A servo motor's stator is a ring of twelve separate teeth, 90 mm outside and 50 mm inside, each wound before the ring is closed. Design the sheet that the teeth are stacked from.

- Inside turns an eight-pole rotor; the field in the gap is about 0.9 T.
- Each tooth carries 52 turns of 0.8 mm wire, with 0.25 mm of insulation on the slot's walls.
- Teeth must find each other when slid together along the axis, and are then welded from outside.
- Seven narrower end sheets, a part of their own, close each end of a tooth, 3.5 mm in all. Plastic end caps locate in them by 1.5 mm pegs, 2 mm long, at radii 27.2 and 38.6 on the tooth's centreline; a ring locates by a 1.9 mm peg, 4 mm long, at radius 42.4.
- A 3 mm pin in the housing reaches in to radius 44, at 7.5° from the centreline of one tooth.
- 1,560 sheets a motor, 12,000 motors a year.

Flux sets the widths. Each tooth gathers 13.1 mm of bore at 0.9 T, so a neck of 8 mm runs at about 1.5 T. The caps' pegs, 2 mm long, end within the 3.5 mm of end sheets, so this sheet has no holes for them: two of 1.6 mm would narrow the neck to 6.6 mm, which would run at about 1.8 T. Only the ring's peg, 4 mm long, needs a hole here. The yoke is 4.6 mm thick at the joints, where it carries half a pole. The rest is left to copper.

The shoe spreads to within 1.85 mm of its neighbour. That would choke a winding nozzle in a closed ring, but here the tooth is wound alone. The yoke's inner side is straight, square to the neck, so the coil lies flat against it.

One edge of the yoke has a round tongue of 1.1 radius and the other a groove 0.03 larger, so one shape fits all round. Every sheet has the pin's notch, 3.1 wide, though only one tooth meets the pin: that keeps a single die. Small grooves at the joints take the weld.

Nearly 19 million sheets a year mean stamping, from 0.5 mm M400-50A coated with bonding varnish.

The model, in build123d:

```python
"""Stator lamination."""

import math
from build123d import *

TEETH = 12
FIRST_TOOTH = 15
SHEET = 0.5
STATOR_TURN = -22.5  # the stator's turn in the housing, whose pin stands at 270 degrees
STATOR_D = 90
STATOR_BORE = 50
TOOTH_W, TOOTH_NECK, YOKE_AT, SHOE, SLOT_R = 8, 27.5, 38.5, (25.6, 5.9), 0.5
PEG_CIRCLE, PEG_HOLE, TONGUE_R, TONGUE_PLAY = 84.8, 2, 1.1, 0.03
NOTCH_W, NOTCH_DEEP, NOTCH_R, SEAM_R = 3.1, 1.1, 0.3, 0.5  # the keyway in a tooth's back; the groove of the seam between two teeth
NOTCH_ANGLE = (270 - STATOR_TURN - FIRST_TOOTH) % (360 / TEETH)


def polar(radius, angle):
    return radius * math.cos(math.radians(angle)), radius * math.sin(math.radians(angle))


def slope(angle):
    return math.tan(math.radians(angle))


def outline(corners):
    """A face through the corners, each rounded by its radius."""
    with BuildSketch() as face:
        Polygon(*[c[:2] for c in corners], align=None)
        for x, y, radius in (c for c in corners if len(c) > 2):
            fillet(face.vertices().sort_by_distance((x, y, 0))[0], radius)
    return face.sketch


SHOE_ANGLE = math.degrees(math.atan2(SHOE[1] - TOOTH_W / 2, TOOTH_NECK - SHOE[0]))


def slot_side(back):
    """The corners of shoe, neck and yoke on a tooth's +Y side, set back into the iron."""
    flank, r = TOOTH_W / 2 - back, SLOT_R + back
    return [(SHOE[0], SHOE[1] - back * math.sqrt(2)), (TOOTH_NECK - back * slope(SHOE_ANGLE / 2), flank, r), (YOKE_AT + back, flank, r)]


back = 0

half, (tip, *flank) = 180 / TEETH, slot_side(back)
side = [(tip[0] - 3, tip[1] - 3 * slope(half)), tip, *flank, (YOKE_AT + back, (YOKE_AT + back) * slope(half)), polar(STATOR_D, half)]
with BuildPart() as sheet:
    with BuildSketch():
        add(outline([(c[0], -c[1], *c[2:]) for c in side] + side[::-1]))
        Circle(STATOR_D / 2, mode=Mode.INTERSECT)
        Circle(STATOR_BORE / 2, mode=Mode.SUBTRACT)
        with Locations(polar(PEG_CIRCLE / 2, half)):
            Circle(TONGUE_R)
        with Locations(polar(PEG_CIRCLE / 2, -half)):
            Circle(TONGUE_R + TONGUE_PLAY, mode=Mode.SUBTRACT)
        with PolarLocations(STATOR_D / 2, 1, NOTCH_ANGLE):  # the winding machine holds the tooth here as well
            RectangleRounded(2 * NOTCH_DEEP, NOTCH_W, NOTCH_R, mode=Mode.SUBTRACT)
        with Locations(polar(STATOR_D / 2, half), polar(STATOR_D / 2, -half)):
            Circle(SEAM_R, mode=Mode.SUBTRACT)
        with Locations((PEG_CIRCLE / 2, 0)):  # for the ring's peg; the caps' pegs end in the end sheets
            Circle(PEG_HOLE / 2, mode=Mode.SUBTRACT)
    extrude(amount=SHEET)

result = sheet.part
```
